A steering unit hangs under a spindle motor. It is slid up over the motor's shaft from below when the motor is already complete, and must come off again for service. This part joins the two. Annual need: 150.

Angles run from the right, seen from above. The motor ends in a collar of 180 mm diameter, cut flat 77 mm left of the axis, with six holes for M6 screws on 82 mm radius at 45, 90, 135, 225, 270 and 315 degrees; they can only be driven from below. A spigot of 139.9 mm stands 14 mm out of the collar and has to centre the steering unit's lid. Round the collar, 32 mm of height is open from the side.

The lid is 9.5 mm thick and 210 mm round, with M6 threads on 98 mm radius at 50, 90, 130, 230, 270 and 310 degrees. A drive block stands on it, from 82 mm left of the axis outwards, and is shifted by up to 0.75 mm.

The joint takes 187 N m of bending, 100 N m of twist and the hanging weight.

Screws driven from below would be buried once the steering unit is up, so the joint needs two circles. The flange goes onto the collar first, with six countersunk M6 screws whose heads sink into its underside. The lid is then bolted to it from above, through six 6.6 mm holes outside the collar, where a spanner gets in from the side.

It is a flat ring, so it is laser-cut from S235. Both faces are ground, because any wedge would tilt the steering axis against the shaft.

At 7.5 mm thick it leaves 4.1 mm under the countersinks, and 6.5 mm of the spigot still enters the lid. Its own 141 mm hole clears the spigot, so that only the lid is centred. The worst bolt sees 187/(4 x 0.063) = 0.74 kN under a push to the left, and 0.8 kN under a diagonal one.

The 210 mm round is cut off 77 mm left of the axis, 5 mm short of the drive block.

CAD program (FreeCAD, mm):

```python
"""Motor flange."""

import math
import FreeCAD as App
import Part
from FreeCAD import Vector


def polar(radius, *angles):
    return [Vector(radius * math.cos(math.radians(a)), radius * math.sin(math.radians(a)), 0) for a in angles]


CLEAR = {3: 3.4, 4: 4.5, 5: 5.5, 6: 6.6, 8: 9}
SINK = 2.24
FLANGE_T = 7.5
COLLAR_SCREWS = polar(82, 45, 90, 135, 225, 270, 315)
CENTRING_D = 140
FLAT_X = -77
CASE_D, FLANGE_HOLE = 210, CENTRING_D + 1
FLANGE_BOLTS = polar(98, 50, 90, 130, 230, 270, 310)


def holes(places, d, depth):
    return [Part.makeCylinder(d / 2, depth, p) for p in places]


def countersunk(places, size, depth):
    sinks = [Part.makeCone(SINK * size / 2, size / 2, (SINK - 1) * size / 2, p) for p in places]
    return holes(places, CLEAR[size], depth) + sinks


def flange_outline():
    r = CASE_D / 2
    y = math.sqrt(r**2 - FLAT_X**2)
    start, end = Vector(FLAT_X, -y, 0), Vector(FLAT_X, y, 0)
    arc = Part.Arc(start, Vector(r, 0, 0), end).toShape()
    flat = Part.LineSegment(end, start).toShape()
    return Part.Face(Part.Wire([arc, flat]))


flange = flange_outline().extrude(Vector(0, 0, FLANGE_T))
flange = flange.cut(holes([Vector(0, 0, 0)], FLANGE_HOLE, FLANGE_T))
flange = flange.cut(holes(FLANGE_BOLTS, CLEAR[6], FLANGE_T))
flange = flange.cut(countersunk(COLLAR_SCREWS, 6, FLANGE_T))

result = flange.removeSplitter()
Part.show(result)
```
